- Lower cover of a restaurant robot. It carries the fittings below and must drop off downward for service.
- Datum: floor and robot centre, y forward. Outline: 486 mm square, sides bowed at R1400, corners R130.
- Inside: floor plate 8 mm within the outline. Notches in its edge let the cover down: 24 mm wide and to 20 mm within the outline below each ear, and to 24 mm or more below sensors, contacts and key switch. Six carrying ears, undersides at z = 197.5, end 5 mm within it, with M4 threads at (±192, ±192) and (±231, 0).
- On top: a 2.5 mm liner plate, upper face at z = 218, edge 2.6 mm within the outline.
- Front: camera views 92 × 26 mm at z = 105 and 104 × 44 at z = 161.
- M14 sensors at z = 187.5: front x = ±82, both sides y = 123, rear centre. Key switch, 16 mm: rear, x = −119, with a 5 mm lamp above it at z = 202.
- Rear contacts at z = 108 and 138, M4 screws 18 mm apart, in sleeves 6 mm across. Bumper: M4 screws at z = 43, at front centre, (±200, 200) and both sides y = 64 and 117; 2.5 mm lead at front x = −50, z = 51.
- Ground clearance 30 mm; shoves of 125 N; mopping.
- 800 a year.

A closed ring with bowed sides and built-in fixings suits injection moulding, and ABS stands knocks and mop water. The wall runs from z = 35 to 218 and leans in by 0.6° so that it leaves the mould upright. It is 3 mm thick up to the lugs' tops, thins to 2.6 mm below the liner, and ends in a lip of about 1.2 mm round the liner's edge.

Six lugs reach inward under the ears and are screwed from below, so the skirt comes down without disturbing anything above. A 125 N shove may fall on the nearest lug alone: the 15 × 3 mm beside its screw hole carry that at 2.8 MPa, where ABS bears about 40. Lower down, the wall gives until it leans on the floor plate, 6 mm inside it. Each lug is 3 mm thick with a rib under both edges, 20 mm deep at the wall.

Lugs would normally trap the core. I part the inside at their upper faces, and nothing above that level stands in from the wall, so one core draws down and the other up. A rebate at the top, 2.5 mm deep, takes the liner flush.

The two camera openings face sideways and are too large to drill neatly, so a slide forms them. The round holes point in many directions. Slides for each would cost more than they save at 800 a year, so they are drilled in a jig.

The part in build123d (millimetres):

```python
"""Skirt."""

from functools import cache
from math import asin, cos, degrees, radians, sin, sqrt, tan
from build123d import *

CLEAR = {3: 3.4, 4: 4.5, 5: 5.5, 6: 6.6}
DRAFT = tan(radians(0.6))
BOSS_DRAFT = 1
SIDES = (-1, 1)
HALF, SIDE_R, CORNER_R = 243, 1400, 130
BOW = SIDE_R - HALF
CORNER = (sqrt(2 * (SIDE_R - CORNER_R) ** 2 - BOW ** 2) - BOW) / 2
SIDE_ANGLE = degrees(asin(CORNER / (SIDE_R - CORNER_R)))
FRONT, LEFT, REAR, RIGHT = 0, 90, 180, 270
BOTTOM_TOP = 45.5
POST_L = 152
MIDDLE_Z = BOTTOM_TOP + POST_L
WALL = 3
SKIRT_Z, SKIRT_TOP, SKIRT_OUT, REBATE_INSET = 35, 218, 1, 2.2
LINER_T = 2.5
FLANGE_Z = SKIRT_TOP - LINER_T
LUG_W = 20
LUG_INSET = 18
LUG_SCREW = 12
LUG_RIB = (1.8, 20)
WELL_HOLE = 5
PORT_Z = 187.5
SIDE_PORT_Y = 123
FRONT_PORT_X = 82
KEY_X, LAMP_Z, LAMP_HOLE = 119, 202, 5
PORT_HOLE, SWITCH_HOLE = 9 / 16 * 25.4, 41 / 64 * 25.4  # stock drills for M14 and 16 mm panel fittings
CONTACT_PITCH = 18
CONTACT_Z = (108, 138)
SLEEVE_HOLE = 6.2
CAMERA_Z = 105
CAMERA_OPENINGS = [(CAMERA_Z, (92, 26, 12)), (161, (104, 44, 6))]
CARRIER_SCREW_Z = 43
STRIP_Z = 47.5
STRIP_H = 7
STRIP_LEAD_X = 50
STRIP_LEAD_D = 4


def facing(origin, way, x_dir=None):
    """A place whose z points along way."""
    return Plane(origin=Vector(origin), x_dir=x_dir, z_dir=way).location


def tab(width, length, corner=3):
    with BuildSketch() as outline:
        Rectangle(width, length, align=(Align.CENTER, Align.MIN))
        if corner:
            fillet(outline.vertices().group_by(Axis.Y)[-1], corner)
    return outline.sketch


def plan(out, z=0):
    """The base's outline, moved out by so much."""
    with BuildSketch(Plane.XY.offset(z)) as outline:
        with BuildLine():
            for side in (FRONT, LEFT, REAR, RIGHT):
                CenterArc(Vector(-BOW, 0).rotate(Axis.Z, side), SIDE_R + out, side - SIDE_ANGLE, 2 * SIDE_ANGLE)
                CenterArc(Vector(CORNER, CORNER).rotate(Axis.Z, side), CORNER_R + out, side + SIDE_ANGLE, 90 - 2 * SIDE_ANGLE)
        make_face()
    return outline.sketch


def drum(*rows):
    """A solid through the base's outline at rows of (out, z)."""
    with BuildPart() as body:
        loft([plan(out, z) for out, z in rows], ruled=True)
    return body.part


def skirt_out(z):
    return SKIRT_OUT - (z - SKIRT_Z) * DRAFT


def round_base(side, angle, out, z):
    """A place on the outline, where it faces angle degrees off that side's middle; z points outward, y up."""
    centre, r = ((0, -BOW), SIDE_R) if abs(angle) <= SIDE_ANGLE else ((CORNER if angle > 0 else -CORNER, CORNER), CORNER_R)
    way = Vector(sin(radians(angle)), cos(radians(angle)), 0)
    return Rot(Z=side) * facing(Vector(*centre, z) + way * (r + out), way, (-way.Y, way.X, 0))


def standing(side, angle, out, z=0):
    """The same place with z up and y inward."""
    return round_base(side, angle, out, z) * Rot(X=-90)


def angle_at(along):
    sine = abs(along) / SIDE_R if abs(along) / SIDE_R <= sin(radians(SIDE_ANGLE)) else (abs(along) - CORNER) / CORNER_R
    return degrees(asin(sine)) * (1 if along > 0 else -1)


def on_skirt(side, angle, z):
    return round_base(side, angle, skirt_out(z), z) * Rot(X=-degrees(DRAFT))


LUGS = [standing(side, angle, 0) for side, angle in ((FRONT, 45), (LEFT, 45), (REAR, 45), (RIGHT, 45), (LEFT, 0), (RIGHT, 0))]
SONAR_ANGLES = [(side, angle_at(along)) for side, along in ((LEFT, SIDE_PORT_Y), (FRONT, -FRONT_PORT_X), (FRONT, FRONT_PORT_X), (RIGHT, -SIDE_PORT_Y))]
SONARS = [on_skirt(side, angle, PORT_Z) for side, angle in SONAR_ANGLES]
DOCK_PORT = on_skirt(REAR, 0, PORT_Z)
KEY_PORT, LAMP_PORT = (on_skirt(REAR, angle_at(KEY_X), z) for z in (PORT_Z, LAMP_Z))
CONTACTS = [on_skirt(REAR, 0, z) for z in CONTACT_Z]
CONTACT_SCREWS = [place * Pos(s * CONTACT_PITCH / 2) for place in CONTACTS for s in SIDES]
BUMPER_ANGLES = [(FRONT, 0), (FRONT, -45), (FRONT, 45), (LEFT, 4.8), (RIGHT, -4.8), (LEFT, 2.6), (RIGHT, -2.6)]
BUMPER_SCREWS = [on_skirt(side, angle, CARRIER_SCREW_Z) for side, angle in BUMPER_ANGLES]
STRIP_LEAD = on_skirt(FRONT, angle_at(-STRIP_LEAD_X), STRIP_Z + STRIP_H / 2)


def camera_openings():
    with BuildPart() as openings:
        for z, size in CAMERA_OPENINGS:
            with BuildSketch(facing((0, HALF - 10, z), (0, 1, 0), (1, 0, 0))):
                RectangleRounded(*size)
            extrude(amount=20, taper=-BOSS_DRAFT)
    return openings.part


SKIRT_HOLES = [(SONARS + [DOCK_PORT], PORT_HOLE), ([KEY_PORT], SWITCH_HOLE), ([LAMP_PORT], LAMP_HOLE), (CONTACT_SCREWS, SLEEVE_HOLE), (BUMPER_SCREWS, CLEAR[4]), ([STRIP_LEAD], STRIP_LEAD_D)]


def skirt_core(out=0):
    """The room inside the skirt, up to the lugs' tops."""
    return drum((SKIRT_OUT - WALL + out, SKIRT_Z), (skirt_out(MIDDLE_Z) - WALL + out, MIDDLE_Z))


def lug():
    """It reaches inward along y from within the wall, with a rib under each edge."""
    root, (rib, drop), under = -skirt_out(MIDDLE_Z) + 1, LUG_RIB, MIDDLE_Z - WALL
    with BuildPart() as bracket:
        with BuildSketch(Plane.XY.offset(under)):
            with Locations((0, root)):
                add(tab(LUG_W, LUG_INSET - root, 1))
        extrude(amount=WALL)
        for s in SIDES:
            loft([Pos(s * (LUG_W - rib - 1) / 2, root, z) * tab(t, reach, 0) for t, reach, z in ((rib, LUG_INSET - root - 1, under), (rib - 0.4, 1, under - drop))], ruled=True)
        with Locations((0, LUG_SCREW, MIDDLE_Z)):
            Hole(WELL_HOLE / 2, WALL)
    return bracket.part


@cache
def moulded_skirt():
    """Its inside is parted at the lugs' tops: nothing above them stands in from the wall."""
    waist = skirt_out(MIDDLE_Z) - WALL
    with BuildPart() as skirt:
        add(drum((SKIRT_OUT, SKIRT_Z), (skirt_out(SKIRT_TOP), SKIRT_TOP)))
        add(skirt_core(), mode=Mode.SUBTRACT)
        add(drum((waist, MIDDLE_Z), (waist + (FLANGE_Z - MIDDLE_Z) * DRAFT, FLANGE_Z)), mode=Mode.SUBTRACT)
        add(drum((-REBATE_INSET, FLANGE_Z), (0.1 - REBATE_INSET, SKIRT_TOP)), mode=Mode.SUBTRACT)  # the liner lies in this rebate
        with Locations(*LUGS):
            add(lug())
        add(camera_openings(), mode=Mode.SUBTRACT)
    return skirt.part


with BuildPart() as skirt:
    add(moulded_skirt())
    for places, d in SKIRT_HOLES:
        with Locations(*places):
            Hole(d / 2, 2 * WALL)

result = skirt.part
```
